Background: one end of a plate-built lifting unit carries its gearmotor outside and two switches inside. Yearly need: 500, for dry, dusty halls.

Positions are (across, up) from the middle of the lower edge, seen from outside, with across to the right.
- Gearmotor, 1.1 kg, 2 N m: 24 mm boss, 3 long, at (0, 60); four M4 screws on a 70 mm circle round (0, 70), at 45°.
- Base below: M4 screws at -32, 0, 32; 4 mm dowels at ±22, standing 5 mm up.
- Top plate against the inner face: M4 threads at -32, 0, 32, all 121 up; dowels at ±39, standing 4 mm out. Its top is 125 up.
- Side plates, 90 mm apart, each with an M4 screw 63 up, 4 mm outside the inner face.
- Foot outside: M5 screws at (±12, 5.5), up to 760 N of uplift.
- Switches inside: M3 at (14, 33) and (8, 87), 2.4 mm pegs, 1.5 long, 7 mm further across. Wire clip: M3 at (32, 73).

Neighbours meet this wall on both faces and three edges, so the edges decide its thickness. An M4 thread in the edge of an 8 mm plate has 2 mm of metal on either side. S235 holds such threads well and is cheap to laser-cut; the blank is 92 x 127 mm, which leaves 1 mm to mill off each edge.

The edges are milled square, since base and side plates bear on them. The gearmotor's 24 mm pilot is bored right through, and its four M4 threads use the full 8 mm.

The dowels' holes are 4.1 mm, a slip fit, so the wall can be pushed on and taken off by hand. Those in the lower edge are 8 mm deep and those in the inner face 5 mm, each deeper than its dowel stands out.

The M3 threads for switches and clip are blind, 5 mm deep, so the outer face stays closed there. Edge holes are drilled in a jig, and powder coat protects the steel. At some 0.07 mm a side it would close a 4.1 mm hole to 3.96 mm, too tight for its dowel, so the threads, the pilot and the holes for dowels and pegs are plugged while the wall is coated.

The part in CadQuery (millimetres):

```python
"""Motor wall."""

import math
import cadquery as cq

CORE = {3: 2.5, 4: 3.3, 5: 4.2, 6: 5}
CLEAR = {3: 3.4, 4: 4.5, 5: 5.5, 6: 6.6}
TAP_RUN = 2.5  # a blind hole is drilled this much deeper than it is tapped
FACE_TAP, FACE_TAP_RUN = 5, 1  # blind M3 holes in the plates' inner faces
DRILL_POINT = 118
EDGE = 0.4  # broken edges
BOX_W = 106
BOX_H = 130
PLATE_T, BASE_T = 8, 5
INNER_W = BOX_W - 2 * PLATE_T
WALL_H = BOX_H - BASE_T
TOP_SCREW_Z = BOX_H - PLATE_T / 2
SIDE_SCREW_Z = 68
END_SCREW_YS = (-32, 0, 32)
FRAME_TAP = 10
DOWEL_YS = (-22, 22)
DOWEL_SLIP = 4.1
DOWEL_DEPTH = 8
TOP_DOWEL_YS = (-39, 39)
TOP_DOWEL_DEPTH = 5
FOOT_SCREW_YS, FOOT_SCREW_Z = (-12, 12), 10.5
STROKE = 50
OVERRUN = 4
MOTOR_Z = 75
GEAR_PCD = 70
SHAFT_OFFSET = 10
BOSS_D = 24
SHAFT_Z = MOTOR_Z - SHAFT_OFFSET
THROW = (STROKE + OVERRUN) / 2
FLAT_SCREW_AT = 11
PEG_AT = 18
PEG_HOLE_DEPTH = 2.5
FLAT_EARLY = 3  # the switches sit this far ahead of the crank's dead centres and trip some 5 before their own middle; the shorted motor coasts the rest
CRANK_SENSORS = [(-FLAT_EARLY, SHAFT_Z - THROW), (FLAT_EARLY, SHAFT_Z + THROW)]
CLIP_REACH = 8
HARNESS_Y = -40
WALL_CLIP_Z = 78


def polar(radius, angle):
    return radius * math.cos(math.radians(angle)), radius * math.sin(math.radians(angle))


def corners(circle):
    """Four places on a bolt circle, at 45 degrees to the axes."""
    return [polar(circle / 2, 45 + 90 * k) for k in range(4)]


def point_length(d):
    return d / 2 / math.tan(math.radians(DRILL_POINT / 2))


WALL_TOP_HOLES = [(x, TOP_SCREW_Z - BASE_T) for x in END_SCREW_YS]
WALL_TOP_DOWELS = [(x, TOP_SCREW_Z - BASE_T) for x in TOP_DOWEL_YS]
WALL_SENSOR_TAPS = [(FLAT_SCREW_AT - y, z - BASE_T) for y, z in CRANK_SENSORS]
WALL_SENSOR_PEGS = [(PEG_AT - y, z - BASE_T) for y, z in CRANK_SENSORS]
WALL_CLIP_TAP = (-HARNESS_Y - CLIP_REACH, WALL_CLIP_Z - BASE_T)
WALL_FOOT_HOLES = [(x, FOOT_SCREW_Z - BASE_T) for x in FOOT_SCREW_YS]
WALL_MOTOR_HOLES = [(x, MOTOR_Z - BASE_T + y) for x, y in corners(GEAR_PCD)]
WALL_BOSS_HOLE = (0, SHAFT_Z - BASE_T)
WALL_EDGE_TAPS = [((x, 0, PLATE_T / 2), (0, -1, 0)) for x in END_SCREW_YS] + [
    ((s * INNER_W / 2, SIDE_SCREW_Z - BASE_T, PLATE_T / 2), (s, 0, 0)) for s in (-1, 1)]
WALL_EDGE_DOWELS = [((x, 0, PLATE_T / 2), (0, -1, 0)) for x in DOWEL_YS]


def facing(at, way):
    """A place whose z axis points along way."""
    return cq.Location(cq.Plane(origin=at, normal=way))


def turned(profile):
    """A round body from its half section, as (diameter, z)."""
    return (
        cq.Workplane("XZ")
        .polyline([(d / 2, z) for d, z in profile])
        .close()
        .revolve(360, (0, 0), (0, 1))
    )


def blind_hole(d, depth):
    return turned([(0, 0), (d, 0), (d, -depth), (0, -depth - point_length(d))])


def tapped_hole(size, depth, run=TAP_RUN):
    core, drilled = CORE[size], depth + run
    return turned([(0, 0), (size, 0), (size, -depth), (core, -depth), (core, -drilled), (0, -drilled - point_length(core))])


def cut_at(part, mouths, hole):
    for mouth in mouths:
        part = part.cut(cq.Workplane(obj=hole.val().moved(facing(*mouth))))
    return part


def underneath(places):
    """Mouths in the face z = 0."""
    return [((x, y, 0), (0, 0, -1)) for x, y in places]


def drill_through(part, places, d):
    return part.faces(">Z").workplane(origin=(0, 0, 0)).pushPoints(places).hole(d)


def rims(part, d):
    """The round edges of that diameter."""
    return part.edges("%CIRCLE").filter(lambda edge: abs(edge.radius() - d / 2) < 1e-3)


def end_wall():
    """What both end walls share. x across, y up, z from the inner face outward."""
    wall = (
        cq.Workplane("XY")
        .box(INNER_W, WALL_H, PLATE_T, centered=(True, False, False))
        .faces("|Z")
        .edges()
        .chamfer(EDGE)
    )
    wall = drill_through(wall, WALL_TOP_HOLES, CLEAR[4])
    wall = drill_through(wall, WALL_FOOT_HOLES, 5)
    wall = cut_at(wall, WALL_EDGE_TAPS, tapped_hole(4, FRAME_TAP))
    wall = cut_at(wall, WALL_EDGE_DOWELS, blind_hole(DOWEL_SLIP, DOWEL_DEPTH))
    wall = cut_at(wall, underneath(WALL_TOP_DOWELS), blind_hole(DOWEL_SLIP, TOP_DOWEL_DEPTH))
    return (
        rims(wall, DOWEL_SLIP)
        .filter(lambda edge: min(edge.Center().y, edge.Center().z) < 1e-3)
        .chamfer(EDGE)
    )


wall = end_wall()
wall = drill_through(wall, WALL_MOTOR_HOLES, 4)
wall = drill_through(wall, [WALL_BOSS_HOLE], BOSS_D)
wall = rims(wall, BOSS_D).chamfer(EDGE)
wall = cut_at(wall, underneath([*WALL_SENSOR_TAPS, WALL_CLIP_TAP]), tapped_hole(3, FACE_TAP, FACE_TAP_RUN))
wall = cut_at(wall, underneath(WALL_SENSOR_PEGS), blind_hole(CORE[3], PEG_HOLE_DEPTH))

result = wall
```
